Under the keys of a toy's controller, this part returns each key and closes its contact on the circuit board below, at a push of around 1.5 N. With x from the midline, y from the controller's lower edge and height from the board's face, keys press at (±32.5, 62), (-20, 41.7), (18.5, 41.7) and (33.5, 41.7); their feet rest at 4.4 mm and travel 1.1 mm, and conductive pills 3 mm across and 0.5 mm thick are to bridge the contacts. Bosses of 4.8 mm stand on the board at (±19, 54), a 5 mm tube passes at (-31.5, 36), and a foot of 1 x 6 mm at (26, 41.7) must reach the board and rock about 0.8 mm each way; the board spans 80 mm by y = 35 to 67, and reaches 71.3 in the middle. On each side it is notched above y = 59, from x = ±12 to ±23, where 4.8 mm screw bosses pass at (±17.5, 64). The mat must also clear an indicator at (0, 64.6) and two wires soldered at (-7, 49.8) and (-10.5, 49.8), and 200,000 controllers are built a year.

One silicone sheet, 1 mm thick, carries five domes, so a single piece replaces five springs and five switches. Silicone keeps its spring over many presses, and it can be pressed straight onto the carbon pills, which then need no glue.

Each dome is 8.8 mm wide at its base and 4.4 mm high, so it just meets the key's foot. A conical web about 0.7 mm thick gives the spring; its force is to be tuned on samples. Inside, a stub holds the pill 0.8 mm above the board. The contact closes 0.3 mm before the key's travel ends, which allows for wear and tolerance.

A groove, 1 mm wide and 0.3 mm deep, runs from under each dome to an edge, so that trapped air doesn't hold the key up. Two holes fit round the bosses and locate the mat. An edge notch clears the tube, and a slot of 3.4 x 7 mm lets the rocking foot through. The upper edge steps down to y = 58.5 below the screw bosses, and to y = 47 in the middle, clear of the wires and the indicator.

CAD program (CadQuery, mm):

```python
"""Key mat."""

import math
import cadquery as cq

BOSS_D = 4.8
BOARD_T = 1.2
PAD_BAY_Y = 36
PAD_NUT, TUBE_NOTCH_W = (-31.5, PAD_BAY_Y), 6
PUNCH_AT = (32.5, 62)
FORWARD_AT = (-20, 41.7)
ROCKER_AT = (26, 41.7)
ROCKER_DOME = 7.5
ROCKER_SLOT = (3.4, 7)
KEY_FOOT = 4.2
PAD_BOARD_Z, PAD_BOARD_SCREWS = -1.4, [(19, 54), (-19, 54)]
MAT = [(39.5, 36), (39.5, 67), (26.5, 67), (26.5, 58.5), (14.5, 58.5), (14.5, 47)]
MAT_T, DOME_D, DOME_HEAD_D, DOME_WEB = 1, 8.4, 4.4, 0.6
PILL_T = 0.5
PILL_GAP = 0.8


def flipped(points):
    return [(-x, y) for x, y in reversed(points)]


def both(half):
    """A whole outline from its right half."""
    return [*half, *(p for p in flipped(half) if p[0])]


def tube_notch():
    """The notch in the mat's lower edge that clears the 5 mm tube."""
    x, y = PAD_NUT
    return (
        cq.Workplane("XY")
        .pushPoints([(x, y - TUBE_NOTCH_W)])
        .slot2D(3 * TUBE_NOTCH_W, TUBE_NOTCH_W, 90)
        .extrude(MAT_T)
    )


DOMES = [
    PUNCH_AT,
    (-PUNCH_AT[0], PUNCH_AT[1]),
    FORWARD_AT,
    *((ROCKER_AT[0] + side * ROCKER_DOME, ROCKER_AT[1]) for side in (-1, 1)),
]
MAT_Z = PAD_BOARD_Z + BOARD_T


def dome(wall=0):
    """A silicone dome; its inside ends in the stub that carries a carbon pill."""
    top, r, head = KEY_FOOT - MAT_Z, DOME_D / 2, DOME_HEAD_D / 2
    if wall:
        section = [(0, 0), (r - wall, 0), (r - wall, MAT_T - 0.2), (head - 0.3, top - 2), (head - 0.5, PILL_GAP + PILL_T), (0, PILL_GAP + PILL_T)]
    else:
        section = [(0, 0), (r + 0.2, 0), (r + 0.2, MAT_T), (head + 0.1, top - 1.4), (head, top), (0, top)]
    return cq.Workplane("XZ").polyline(section).close().revolve(360, (0, 0, 0), (0, 1, 0))


def at_domes(body):
    shape = body.val()
    return cq.Workplane("XY").pushPoints(DOMES).eachpoint(lambda loc: shape.moved(loc))


bosses = cq.Workplane("XY").pushPoints(PAD_BOARD_SCREWS).circle(BOSS_D / 2).extrude(MAT_T)
rocker_slot = (
    cq.Workplane("XY")
    .center(*ROCKER_AT)
    .rect(*ROCKER_SLOT)
    .extrude(MAT_T)
    .edges("|Z")
    .fillet(0.5)
)
# each dome breathes through a groove to the nearest edge
grooves = (
    cq.Workplane("XY")
    .pushPoints([(x, y + math.copysign(4, y - PAD_BOARD_SCREWS[0][1])) for x, y in DOMES])
    .rect(1, 6)
    .extrude(0.3)
)

result = (
    cq.Workplane("XY")
    .polyline(both(MAT))
    .close()
    .extrude(MAT_T)
    .edges("|Z")
    .fillet(1.5)
    .cut(bosses)
    .cut(rocker_slot)
    .cut(tube_notch())
    .union(at_domes(dome()))
    .cut(at_domes(dome(DOME_WEB)))
    .cut(grooves)
)
```
